This shaft carries a cart's driven wheel and takes its torque from a reducer. Datum: the mounting plate's outer face, positive outwards.

- Two 40 x 68 x 15 mm ball bearings, at -5 to 10 and 37 to 52 mm.
- A 45 mm lip seal at 54 to 62 mm.
- The reducer's shaft, 20 h7 with a 6 mm key, reaches from -11.9 to 24.1 mm. The axle must centre it.
- The hub has a 30 H7 bore with an 8 mm keyway. It seats at 66 mm and ends at 125 mm, where a washer and an M10 screw draw it on.
- Wheel load 1,130 N at 80 mm; side force 900 N at 127 mm radius; peak torque 114 N m.
- The wheel comes off without disturbing the bearings.
- Dusty floor; 200 a year.

The seal and the driving key need a hard surface, so I choose 42CrMo4: turned, keyways cut, hardened and ground.

From the inner end, a 40.01 mm seat holds both bearings. A circlip groove at -5 mm and the 45 mm collar at 52 mm trap them. The collar also carries the seal and stops the hub at 66 mm. Beyond it the shaft is 29.98 mm, so the hub slides off and the bearings stay put.

The shaft ends at 124.5 mm, 0.5 mm inside the hub, so the washer clamps the hub and not the axle. A 50 mm key seat and an M10 thread 21 mm deep finish that end.

The 20 mm bore takes the reducer's shaft and ends in a 27 mm relief, where broach and grinding wheel run out.

Nominal bending stress is highest where the hub's key seat begins, at 70 mm: 11 N m from the load and 114 N m from the side force give 55 MPa.

The step at 66 mm carries 130 N m, a nominal 49 MPa. A square corner would more than triple the stress there, to over 147 MPa, and a grinding wheel can't leave such a corner. So this corner and the one at 52 mm have a radius of 0.6 mm, which the 1 mm chamfers of hub and bearing clear. At 66 mm the radius still leaves about 2.6 times the nominal stress, 127 MPa. Where the key seat begins it is more: the corners along its floor, 0.25 mm at most for an 8 mm key, raise the 47 MPa of a full 30 mm shaft at least 3.1 times, to 147 MPa. These two stay the axle's weakest spots, but hardened 42CrMo4 bears over 300 MPa of reversed bending.

The part in build123d (millimetres):

```python
"""Wheel axle."""

from build123d import *

PITCH = {3: 0.5, 4: 0.7, 5: 0.8, 6: 1, 8: 1.25, 10: 1.5}
LEAD_IN = 0.5
DRIVE_D = 20
DRIVE_KEY_W = 6
DRIVE_KEYWAY = 12.8
BEARING_W = 15
BEARING_SPAN = 27
BEARING_Z = -5
SEAL_SHAFT = 45
SHOULDER_Z = BEARING_Z + 2 * BEARING_W + BEARING_SPAN
CLIP_GROOVE = 37.5
CLIP_SLOT = 1.85
AXLE_START, AXLE_COLLAR_END, AXLE_END, AXLE_THREAD = -11, 66, 124.5, 21
AXLE_BORE_END, AXLE_RELIEF_D, AXLE_RELIEF_W = 26, 27, 5  # the bore for the reducer's shaft ends in a relief, where broach and wheel run out
AXLE_SEAT_D, AXLE_END_D = 40.01, 29.98  # k5 and g6
CORNER_R = 0.6  # inside corners of the ground shoulders; the chamfers of bearing and hub clear it
KEY_W = 8
KEY_H = 7
KEY_L = 50
KEY_DEEP = 4
KEY_Z = 95
HUB_BORE = 30


def half_section(*points):
    """Half of a round piece's section, from (diameter, z) corners."""
    with BuildSketch(Plane.XZ) as section:
        Polygon(*[(d / 2, z) for d, z in points], align=None)
    return section.sketch


def tapped(plane, d, depth, points):
    """Blind tapped holes into a face: the thread, and the drill's run beyond it."""
    core, deep = d - PITCH[d], depth + 3 * PITCH[d]
    with BuildPart() as hole:
        revolve(half_section((0, 0), (d, 0), (d, -depth), (core, -depth), (core, -deep), (0, -deep - 0.3 * core)), Axis.Z)
    return [plane * Pos(*p) * hole.part for p in points]


def key_outline(plane, length, width):
    with BuildSketch(plane) as outline:
        SlotOverall(length, width)
    return outline.sketch


def keyway(plane, width, reach):
    with BuildSketch(plane) as section:
        Rectangle(reach, width, align=(Align.MIN, Align.CENTER))
    return section.sketch


KEY_SEAT = Plane((HUB_BORE / 2 - KEY_DEEP, 0, KEY_Z), x_dir=(0, 0, 1), z_dir=(1, 0, 0))

c, groove, relief = LEAD_IN, BEARING_Z, AXLE_BORE_END - AXLE_RELIEF_W
with BuildPart() as axle:
    revolve(half_section((0, AXLE_BORE_END), (AXLE_RELIEF_D, AXLE_BORE_END), (AXLE_RELIEF_D, relief), (DRIVE_D, relief), (DRIVE_D, AXLE_START + 2 * c), (DRIVE_D + 4 * c, AXLE_START),
                         (AXLE_SEAT_D - 2 * c, AXLE_START), (AXLE_SEAT_D, AXLE_START + c), (AXLE_SEAT_D, groove - CLIP_SLOT), (CLIP_GROOVE, groove - CLIP_SLOT),
                         (CLIP_GROOVE, groove), (AXLE_SEAT_D, groove), (AXLE_SEAT_D, SHOULDER_Z), (SEAL_SHAFT, SHOULDER_Z), (SEAL_SHAFT, AXLE_COLLAR_END - 4 * c),
                         (SEAL_SHAFT - 3 * c, AXLE_COLLAR_END), (AXLE_END_D, AXLE_COLLAR_END), (AXLE_END_D, AXLE_END - 2 * c), (AXLE_END_D - 4 * c, AXLE_END), (0, AXLE_END)), Axis.Z)
    corners = [(AXLE_SEAT_D, SHOULDER_Z), (AXLE_END_D, AXLE_COLLAR_END)]
    fillet(axle.edges().filter_by(GeomType.CIRCLE).filter_by(lambda e: any(abs(2 * e.radius - d) + abs(e.center().Z - z) < 0.01 for d, z in corners)), CORNER_R)
    extrude(keyway(Plane.XY.offset(AXLE_START), DRIVE_KEY_W, DRIVE_KEYWAY), amount=relief - AXLE_START, mode=Mode.SUBTRACT)
    extrude(key_outline(KEY_SEAT, KEY_L, KEY_W), amount=KEY_H, mode=Mode.SUBTRACT)
    add(tapped(Plane.XY.offset(AXLE_END), 10, AXLE_THREAD, [(0, 0)]), mode=Mode.SUBTRACT)

result = axle.part
```
